Air passes between the two heads of a twin-cylinder pump through a pair of these, one for inlet and one for exhaust, which makes 40,000 a year. The heads' facing sides are about 54 mm apart, and that distance varies a little with the length of the motor between them. Each head has a socket of 10.5 mm diameter with a chamfered mouth, solid for about 6.5 mm before it opens into the chamber, and an 8 × 1.5 mm O-ring seals in it. The flow is about 15 L/min in pulses, at up to 2 bar or under vacuum; the neighbouring tube's axis is 21 mm away, and nothing else holds the part once the heads are screwed down.

The distance between the heads isn't exact, so the joint has to slide. Each end is a 10.4 mm plug, 6.5 mm long, with an O-ring in a groove of 8.1 mm diameter: the ring is squeezed from 1.5 to 1.2 mm, or 20%. The groove's middle is 4 mm from the shoulder, so the ring stays on the solid part of the socket wherever the tube sits.

The body between the shoulders is 12.7 mm thick and 53 mm long. The shoulders can't enter the sockets, so the heads trap the tube with about 1 mm of end play and no fastening.

The 6 mm bore gives a mean air speed of about 9 m/s and leaves 1 mm of wall under the grooves. The part is turned from drawn 6061-T6 tube, both ends alike, and polished.

CAD program (FreeCAD, mm):

```python
"""Transfer tube."""

import FreeCAD as App
import Part
from FreeCAD import Vector

SOCKET_D = 10.5
TUBE_D, TUBE_L, TUBE_BORE, TUBE_END_L = 12.7, 53, 6, 6.5  # 1 of end play takes up the stator's length
TUBE_GROOVE_D = 8.1
TUBE_GROOVE_W = 2
TUBE_GROOVE_AT = 4


def tube_outline():
    """One end of the tube, from its middle outward, as (x, radius)."""
    body, plug, root = TUBE_D / 2, SOCKET_D / 2 - 0.05, TUBE_GROOVE_D / 2
    shoulder, groove = TUBE_L / 2, TUBE_L / 2 + TUBE_GROOVE_AT
    return [
        (shoulder, body),
        (shoulder, plug),
        (groove - TUBE_GROOVE_W / 2, plug),
        (groove - TUBE_GROOVE_W / 2, root),
        (groove + TUBE_GROOVE_W / 2, root),
        (groove + TUBE_GROOVE_W / 2, plug),
        (shoulder + TUBE_END_L - 0.4, plug),
        (shoulder + TUBE_END_L, plug - 0.4),
        (shoulder + TUBE_END_L, TUBE_BORE / 2),
    ]


outline = tube_outline() + [(-x, r) for x, r in reversed(tube_outline())]
points = [Vector(x, r, 0) for x, r in outline]
profile = Part.Face(Part.makePolygon(points + [points[0]]))
result = profile.revolve(Vector(0, 0, 0), Vector(1, 0, 0), 360)
Part.show(result)
```
